Design the tyre of the two rollers that carry and steer a hand-pushed slitter along an anodised aluminium track, whose rounded bead has a radius of 3 mm. The axle runs square to the track, 14 mm from the bead's centre, and carries a ball bearing of 16 mm outside diameter, 10.6 mm inner ring and 5 mm width, centred over the bead; on the carriage side a 14 mm hexagon ends 5 mm from the bearing's middle plane, and along the track another part begins 17 mm from the axle. The load is about 80 N x 151 / 88 + 39 N = 176 N on one roller, from the push and the slitter's weight; the track must not be scored, rain and grit are normal, and a year's production takes 4,000.

Acetal runs on the anodised bead without scoring it and does not rust. At 4,000 a year the tyre is turned from 30 mm rod, which needs no mould.

The groove has a radius of 3.1 mm, 0.1 mm more than the bead, so it seats without wedging. Its bottom is at 22 mm diameter, which suits an axle 14 mm from the bead's centre. The rims are 28 mm across and reach down to the bead's centre, so they steer the slitter sideways. They stay 3 mm clear of the next part along the track.

At 9 mm wide, the tyre leaves 0.5 mm to the hexagon. The bearing presses into a 15.92 mm seat against a 2 mm lip on the carriage side, which centres it under the groove. The lip's 13.5 mm opening clears the inner ring, yet is too small to pass over the hexagon. Between seat and groove 3 mm of wall remains.

The model, in build123d:

```python
"""Track roller."""

from build123d import *

TRACK_RADIUS = 3
BEARINGS = {3200: (10, 16, 30, 14), 688: (8, 10.6, 16, 5)}  # bore, inner ring, outside and width, to ISO 15
ROLLER_D, ROLLER_WIDTH, ROLLER_CHAMFER = 22, 9, 0.5
ROLLER_RIM_D, GROOVE_RADIUS = 28, TRACK_RADIUS + 0.1
ROLLER_BEARING = BEARINGS[688][3]
ROLLER_SEAT_D = BEARINGS[688][2] - 0.08  # press seat for a bearing 688
ROLLER_LIP_D, ROLLER_LIP = 13.5, (ROLLER_WIDTH - ROLLER_BEARING) / 2


def roller(d):
    """A tyre with a seat for its bearing, which is pressed in against a lip."""
    with BuildPart() as tyre:
        Cylinder(d / 2, ROLLER_WIDTH)
        with Locations((0, 0, ROLLER_WIDTH / 2)):
            CounterBoreHole(ROLLER_LIP_D / 2, ROLLER_SEAT_D / 2, ROLLER_WIDTH - ROLLER_LIP)
        back, *_, front = tyre.edges().filter_by(GeomType.CIRCLE).group_by(Axis.Z)
        chamfer([*front, back.sort_by(SortBy.RADIUS)[-1]], ROLLER_CHAMFER)
    return tyre.part


with BuildPart() as tyre:
    add(roller(ROLLER_RIM_D))
    Torus(ROLLER_D / 2 + GROOVE_RADIUS, GROOVE_RADIUS, mode=Mode.SUBTRACT)

result = tyre.part
```
